- Hip-side half of the casing round the right arm of a hip assist belt.
- Datum: hinge middle; x outward, y forward, z down.
- Steel core inside: its near face is at x −0.5. Three 2.2 x 9.5 mm screws, with 4.2 mm heads, go through to the outer shell at (y, z) (−49, −21), (−49, −7) and (−3, −20.6).
- The joint with the outer shell runs from x −3.6 at y −50 to −1.2 at y −20.
- The rear part slides 45 mm through a housing opening, 32 degrees forward of x, and must never leave it. Pushed in, the opening's mouth is at (−38, −73.8). It spans z −35.7 to 7.7 and reaches 2.4 mm to the hip side of that line.
- A plunger's tail ends at (−55.4, −85.6, −8.5).
- Hinge knuckle: radius 10.4, y ±13, front end 7.5 degrees up.
- A 30 x 38 mm pad is bonded on at (−11.6, −36, −13); up to 250 N in shear.
- Two 1.3 mm wires and a 1.5 mm twisted pair along the core need strain relief.
- 500 a year.

A curved shell with posts inside, 500 times a year, is a moulding job. I use PC-ABS with a 1.6 mm wall: tough when dropped, and easy to bond the pad to.

The steel core carries the drive's load, so the shell only has to pass the pad's shear inward. Two 7 mm posts stand on the core for that, and a third meets the outer shell ahead of it. Each has a 4.6 mm well for the screw head, with 1.5 mm of plastic under it.

A thin rib between the rear posts leaves 1.1 mm over the core. That squeezes the 1.3 mm wires by 0.2 mm and the twisted pair by 0.4 mm, so that a pull stops there and not at the hinge. A rib that ended at the joint with the outer shell, at x −3.5, would leave 3.0 mm, and the wires would lie loose. So it runs 1.9 mm past the joint, to x −1.6.

The rear end reaches 48 mm into the housing, 3 mm more than the slide's travel, and runs with 1.2 mm of play in the opening. Over the plunger's tail I hollow the wall to 1.1 mm, which widens the gap there from 0.3 to 0.8 mm. The hinge gets a notch with 0.4 mm beside the knuckle.

The model, in CadQuery:

```python
"""Right arm inner shell, about the hinge's middle, y forward and z down.

It is built as the left arm's, with x outward, and mirrored at the end: in the result, outward is -x.
"""

import math
from itertools import accumulate
import cadquery as cq

SLIDE_ANGLE = 32
HINGE_AT, HINGE_TILT = (144, 140, 9.5), 7.5  # middle of the knuckle with the arm pushed in
ARM_WALL = 1.6
DRAFT = 1.5
SLOPE = math.tan(math.radians(SLIDE_ANGLE))
ARM = {
    "seam": [(-120, -4.5 - 59 / SLOPE, 0), (-61, -4.5, 9), (-5, 0, 15), (40, 0.5, 0)],
    "in": [(-120, -13 - 63.2 / SLOPE, 0), (-56.8, -13, 8), (-15, -10.5, 15), (40, -10.5, 0)],
    "top": [(-120, -34.5, 0), (-54, -34.5, 10), (5, -26, 15), (40, -21, 0)],
    "bottom": [(-120, 6.5, 0), (-37, 6.5, 9), (-21, 13.5, 6), (10, 9.5, 6), (40, 6, 0)],
}
ARM_FULL = (3.2, 3)
ARM_START, ARM_DOME, ARM_TIP, ARM_TIP_AT = -122, 8, 29, (1, -6)


def along(track, place):
    """A track's value: straight runs, blended at the corners."""
    slopes = [(b[1] - a[1]) / (b[0] - a[0]) for a, b in zip(track, track[1:])]
    value = track[0][1] + slopes[0] * (place - track[0][0])
    for (corner, _, blend), before, after in zip(track[1:], slopes, slopes[1:]):
        past = place - corner
        value += (after - before) * (past if past > blend else max(past + blend, 0) ** 2 / (4 * blend))
    return value


def row(place, inset):
    """The section at one place, drawn in by inset."""
    def moved(name, by):
        slope = (along(ARM[name], place + 2) - along(ARM[name], place - 2)) / 4
        return along(ARM[name], place) + by * math.hypot(1, slope)
    return {"seam": moved("seam", 0), "in": moved("in", inset), "top": moved("top", inset), "bottom": moved("bottom", -inset)}


def half_section(y, size, past):
    """The inner half of a section, leaning in from the seam by the draft; it runs on past the seam if asked."""
    depth, middle = size["in"] - size["seam"], (size["top"] + size["bottom"]) / 2
    seam, poles = size["seam"] + past, []
    for rim, power in zip((size["top"], size["bottom"]), ARM_FULL):
        waist = 2 ** (-1 / power)
        near = 1.4 * waist - 0.69
        corner = (6 * waist - 1 - near) / 4
        lean = min(math.tan(math.radians(DRAFT)) * abs(depth / (rim - middle)), 0.1)
        quarter = [(size["seam"] + u * depth, middle + (rim - middle) * v * (1 - lean * u)) for u, v in ((near, 1), (corner, corner), (1, near))]
        poles.append([(seam, rim), *quarter])
    p = [cq.Vector(x, y, z) for x, z in (*poles[0], (size["in"], middle), *poles[1][::-1])]
    # where the uniform cubic B-spline of these poles passes its knots
    points = [
        p[0],
        (p[1] * 3 + p[2] * 7 + p[3] * 2) * (1 / 12),
        *[(p[i - 1] + p[i] * 4 + p[i + 1]) * (1 / 6) for i in (3, 4, 5)],
        (p[5] * 2 + p[6] * 7 + p[7] * 3) * (1 / 12),
        p[8],
    ]
    curve = cq.Edge.makeSpline(
        points,
        tangents=[(p[1] - p[0]) * 3, (p[8] - p[7]) * 3],
        parameters=[0.0, 1.0, 2.0, 3.0, 4.0, 5.0, 6.0],
        scale=False,
    )
    return cq.Wire.assembleEdges([curve, cq.Edge.makeLine(p[8], p[0])])


def arm_rows(inset, start):
    """Sections of the arm at even steps along its skin, closed by a dome at the tip."""
    fine = [(y, row(y, inset)) for y in (start + (ARM_DOME - start) * k / 400 for k in range(400))]
    for k in range(161):
        turn = math.radians(k / 2)
        y = ARM_DOME + (ARM_TIP - inset - ARM_DOME) * math.sin(turn)
        size = {}
        for name, value in row(y, inset).items():
            tip = ARM_TIP_AT[name in ("top", "bottom")]
            size[name] = tip + (value - tip) * math.cos(turn)
        fine.append((y, size))
    run = [0, *accumulate(math.hypot(b[0] - a[0], b[1]["seam"] - a[1]["seam"], b[1]["top"] - a[1]["top"]) for a, b in zip(fine, fine[1:]))]
    return [fine[min(range(len(run)), key=lambda i: abs(run[i] - run[-1] * k / 40))] for k in range(41)]


def arm_skin(inset=0, past=0, start=ARM_START):
    """The inner half of the left arm as a solid, about the middle of its knuckle."""
    sections = [half_section(y, size, past) for y, size in arm_rows(inset, start)]
    return cq.Workplane(obj=cq.Solid.makeLoft(sections))


def slide_plane(place, across=0, z=0):
    """In the frame, whose origin is the middle of the housing's back: x runs out along the left slide, y toward the wearer."""
    return cq.Location((0, 0, 0), (0, 0, 1), SLIDE_ANGLE) * cq.Location((place, across, z))


def rod(d, start, end, draft=0):
    """A round solid from start to end that narrows by the draft."""
    start = cq.Vector(*start)
    run = cq.Vector(*end) - start
    if draft:
        return cq.Solid.makeCone(d / 2, d / 2 - run.Length * math.tan(math.radians(draft)), run.Length, start, run)
    return cq.Solid.makeCylinder(d / 2, run.Length, start, run)


SLIDE_Z = -4.5  # middle of the arms' stems
DETENT_AT = 104
DETENT_Z = 5.5
SUPPLY_WIRE = 1.3
HARNESS_PINCH = 0.2
ARM_FRAME = cq.Location(HINGE_AT).inverse  # the frame as the pushed-in left arm sees it
ARM_END = 77  # along the slide, inside the housing
NOTCH_HALF = 13.4
NOTCH_FLOOR = -11.5
CORE_X = -0.5
ARM_SCREWS = [(-49, -21), (-49, -7), (-3, -20.6)]
ARM_SCREW_SEAT = -2
ARM_POST = 7
ARM_POST_BORE = 4.6
PLUNGER_ROOM = (12, 0)  # radius and floor of the dimple over the plunger's tail


def notch():
    return (
        cq.Workplane("XY", origin=(0, 0, NOTCH_FLOOR))
        .box(60, 2 * NOTCH_HALF, 30 - NOTCH_FLOOR, centered=(True, True, False))
        .rotate((0, 0, 0), (1, 0, 0), -HINGE_TILT)
    )


def behind_arm(place=ARM_END):
    return cq.Workplane(cq.Plane(ARM_FRAME * slide_plane(place))).center(-60, 0).box(120, 300, 140)


def pinch_rib():
    """Between the two rear posts: it runs 1.9 past the joint to press the wires on the core, and its root ends within the wall."""
    (y, top), (_, bottom) = ARM_SCREWS[:2]
    edge = cq.Plane((CORE_X - SUPPLY_WIRE + HARNESS_PINCH, y, (top + bottom) / 2), (0, 0, 1), (-1, 0, 0))
    spread = 2 * 10 * math.tan(math.radians(0.6))
    return (
        cq.Workplane(edge)
        .rect(bottom - top, 1)
        .workplane(offset=10)
        .rect(bottom - top + spread, 1 + spread)
        .loft()
    )


def stem_point(place, across, z=0):
    return (ARM_FRAME * slide_plane(place, across, SLIDE_Z + z)).toTuple()[0]


def make_left_arm_inner():
    room = arm_skin(ARM_WALL, 2, ARM_START - 2)
    for y, z in ARM_SCREWS:
        room = room.cut(rod(ARM_POST, (CORE_X, y, z), (-22, y, z), -1))

    shell = arm_skin()
    for y, z in ARM_SCREWS[:2]:
        shell = shell.union(rod(ARM_POST, (CORE_X, y, z), (-6, y, z), -1))
    shell = shell.cut(room)
    shell = shell.union(pinch_rib())  # after the hollow, which runs 2 past the joint and would take all of it away
    shell = shell.cut(notch()).cut(behind_arm())

    dimple_at = stem_point(DETENT_AT, PLUNGER_ROOM[1] - PLUNGER_ROOM[0], DETENT_Z)
    shell = shell.cut(cq.Workplane("XY", origin=dimple_at).sphere(PLUNGER_ROOM[0]))

    for y, z in ARM_SCREWS:
        shell = shell.cut(rod(ARM_POST_BORE, (ARM_SCREW_SEAT, y, z), (-22, y, z), -1))
        shell = shell.cut(rod(2.5, (ARM_SCREW_SEAT - 1, y, z), (3, y, z)))
    return shell


result = make_left_arm_inner().mirror("YZ")
```
